The underside of a small two-wheeled classroom robot needs a cover that also carries its nose and tail when it rocks. Datum is the centre of the circuit board's underside, x across, y to the rear, z up. The board is 80 x 100 x 1.6 mm with 14 mm corners, recessed to x = ±35.7 beside the wheels, and has free 3.2 mm holes at (0, ±45). Wheels of 31.6 mm diameter turn outside x = ±38 about z = 6.8; the floor is at z = −9. Screw heads at (±20, ±20) and nuts at (±33.1, ±12) hang 2.4 mm down. Two sensors, 5.8 wide and 10.2 long, reach z = −7 at (±8.6, −27.5) and must see the floor. The tyres must keep bearing over 1.5 mm mat edges. The tail takes 23 N. We need 2,000 a year.

Injection-moulded ABS suits a shallow tray with this many openings. The board lies on a 0.7 mm ledge inside a rim with 0.3 mm of play. The floor is 1.2 mm thick and 2.7 mm below the board, which clears the screw heads and nuts by 0.3 mm.

Each skid is the round end of a 6 mm boss at (0, ±45). It ends 1.7 mm above the floor, more than the 0.75 mm that a 1.5 mm edge takes up. The boss touches the board, so the 23 N goes straight into it. A 2 mm pilot hole, 5 mm deep, takes a thread-forming screw through the board.

Windows of 7.4 x 11.8 mm clear the sensors by about 0.7 mm. Cut-outs 37 mm long at the bottom and about 31 mm at the rim free the wheels, which are just under 30 mm long at the rim's height. A rib stiffens the floor along each cut-out and stops short of the nuts. The skirt leans 15° and has eight notches and two small teeth.

The part in CadQuery (millimetres):

```python
"""Tray."""

import math
import cadquery as cq

SIDES = (1, -1)  # left, right
WHEEL_D = 31
AXLE_Z = WHEEL_D / 2
MOTOR_H = 10
BOARD_W, BOARD_L, BOARD_T, BOARD_R = 80, 100, 1.6, 14
RELIEF_X = 35.7
SKID_Y = 45  # centre-line holes, over the skids
LINER_T = 0.2
DECK_Z = AXLE_Z - MOTOR_H / 2 - LINER_T
BOARD_Z = DECK_Z - BOARD_T
SKIDS = [(0, -SKID_Y), (0, SKID_Y)]
LEAD_IN = 0.3
RIM_H, RIM_T, RIM_PLAY, LEDGE_W = 1.4, 1, 0.3, 0.7
TRAY_DEPTH, SKIRT_LEAN, SKIRT_R = 3.9, 15, 0.6
FLOOR_T, ROOM_LEAN = 1.2, 5
NOTCH_TOP, NOTCH_DEPTH, NOTCH_LEAN = -1.4, 5.5, 12
END_NOTCH_W, CORNER_NOTCH_W, SIDE_NOTCH_W, WHEEL_NOTCH_W = 14, 10, 16, 37
SIDE_NOTCH_Y, WHEEL_CUT_W = -23, 31.6
NUB_X, NUB_Y, NUB_SIZE, NUB_H, NUB_R, NUB_LEAN = 39.85, -20.2, (2.1, 3.6), 2.4, 1.3, 10  # the round tooth of the skirt ahead of each wheel
SKID_D, SKID_CLEAR = 6, 1.4  # the rear skid is like the front one
SKID_PILOT_D = 2
SKID_PILOT_DEPTH = 5
FLOOR_RIB_T, FLOOR_RIB_H, FLOOR_RIB_L = 1, 1.4, 17  # along the wheel cut-outs, short of the nuts at (±33.1, ±12)
SENSOR_WINDOW, SENSOR_WINDOW_R = (7.4, 11.8), 1
LINE_SITES = {"L": (8.6, -27.5, -90), "R": (-8.6, -27.5, -90)}


def downward(z):
    """A level workplane that looks down; its y is the piece's -y."""
    return cq.Workplane(cq.Plane(origin=(0, 0, z), xDir=(1, 0, 0), normal=(0, 0, -1)))


def rounded_block(plane, width, length, radius, height, lean):
    """A block with round corners that narrows away from its workplane."""
    outline = cq.Sketch().rect(width, length).vertices().fillet(radius)
    return plane.placeSketch(outline).extrude(height, taper=lean)


def tray_room():
    """The board's seat, and the room for the parts under it."""
    seat = rounded_block(
        downward(RIM_H),
        BOARD_W + 2 * RIM_PLAY + 0.2,
        BOARD_L + 2 * RIM_PLAY + 0.2,
        BOARD_R + RIM_PLAY + 0.1,
        RIM_H,
        4,
    )
    well = rounded_block(
        downward(0),
        BOARD_W - 2 * LEDGE_W,
        BOARD_L - 2 * LEDGE_W,
        BOARD_R - LEDGE_W,
        TRAY_DEPTH - FLOOR_T,
        ROOM_LEAN,
    )
    return seat.union(well).faces("<Z").edges().fillet(0.5)


out = RIM_PLAY + RIM_T
floor = FLOOR_T - TRAY_DEPTH
corner = BOARD_R / math.sqrt(2)
# each notch: the point of the board's edge that it lies under, the way it faces, its width
notches = [(0, way * BOARD_L / 2, way * 90, END_NOTCH_W) for way in (-1, 1)]
notches += [(sx * (BOARD_W / 2 - BOARD_R + corner), sy * (BOARD_L / 2 - BOARD_R + corner), sy * (90 - sx * 45), CORNER_NOTCH_W) for sx in SIDES for sy in (-1, 1)]
notches += [(side * BOARD_W / 2, SIDE_NOTCH_Y, 90 - side * 90, SIDE_NOTCH_W) for side in SIDES]
room = tray_room()
nub = (
    downward(NOTCH_TOP)
    .center(NUB_X, -NUB_Y)
    .rect(*NUB_SIZE)
    .extrude(NUB_H, taper=NUB_LEAN)
    .faces("<Z")
    .edges("|X")
    .fillet(NUB_R)
)

rim_w, rim_l, rim_r = BOARD_W + 2 * out + 0.2, BOARD_L + 2 * out + 0.2, BOARD_R + out + 0.1
inset = RIM_H * math.tan(math.radians(4))  # of the rim's low edge
rim = rounded_block(downward(RIM_H), rim_w, rim_l, rim_r, RIM_H, 4)
skirt = rounded_block(downward(0), rim_w - 2 * inset, rim_l - 2 * inset, rim_r - inset, TRAY_DEPTH, SKIRT_LEAN)
tray = rim.union(skirt).faces("<Z").edges().fillet(SKIRT_R)

for x, y, turn, width in notches:
    notch = rounded_block(cq.Workplane("XY"), 2 * NOTCH_DEPTH, width, 1.5, TRAY_DEPTH + NOTCH_TOP, NOTCH_LEAN)
    tray = tray.cut(notch.rotate((0, 0, 0), (0, 0, 1), turn).translate((x, y, -TRAY_DEPTH)))
tray = tray.union(nub).union(nub.mirror("YZ")).cut(room)

for side in SIDES:
    # cut-out for the wheel, with a rib along the floor's edge
    for width, top, lean in ((WHEEL_NOTCH_W, NOTCH_TOP, NOTCH_LEAN), (WHEEL_CUT_W, RIM_H, 3)):
        tray = tray.cut(
            cq.Workplane("XY", origin=(side * (RELIEF_X + 6), 0, -TRAY_DEPTH))
            .rect(12, width)
            .extrude(TRAY_DEPTH + top, taper=lean)
        )
    tray = tray.union(
        cq.Workplane("XY", origin=(side * (RELIEF_X - FLOOR_RIB_T), 0, floor))
        .rect(FLOOR_RIB_T, FLOOR_RIB_L)
        .extrude(FLOOR_RIB_H, taper=1)
    )

for x, y, _ in LINE_SITES.values():
    window = rounded_block(cq.Workplane("XY"), *SENSOR_WINDOW, SENSOR_WINDOW_R, FLOOR_T, 3)
    tray = tray.cut(window.translate((x, y, -TRAY_DEPTH)))

# each skid is the round end of a screw boss
ball = SKID_CLEAR - BOARD_Z + SKID_D / 2
skid_r = SKID_D / 2
boss = (
    cq.Workplane("XZ")
    .moveTo(0, ball - skid_r)
    .threePointArc((skid_r / math.sqrt(2), ball - skid_r / math.sqrt(2)), (skid_r, ball))
    .lineTo(skid_r + 0.05, floor)
    .lineTo(skid_r, 0)
    .lineTo(0, 0)
    .close()
    .revolve(360, (0, 0, 0), (0, 1, 0))
)
pilot = (
    cq.Workplane("XZ")
    .polyline([
        (0, 0),
        (SKID_PILOT_D / 2 + LEAD_IN, 0),
        (SKID_PILOT_D / 2, -LEAD_IN),
        (SKID_PILOT_D / 2, -SKID_PILOT_DEPTH),
        (0, -SKID_PILOT_DEPTH),
    ])
    .close()
    .revolve(360, (0, 0, 0), (0, 1, 0))
)
for x, y in SKIDS:
    tray = tray.union(boss.translate((x, y, 0))).cut(pilot.translate((x, y, 0)))

result = tray
```
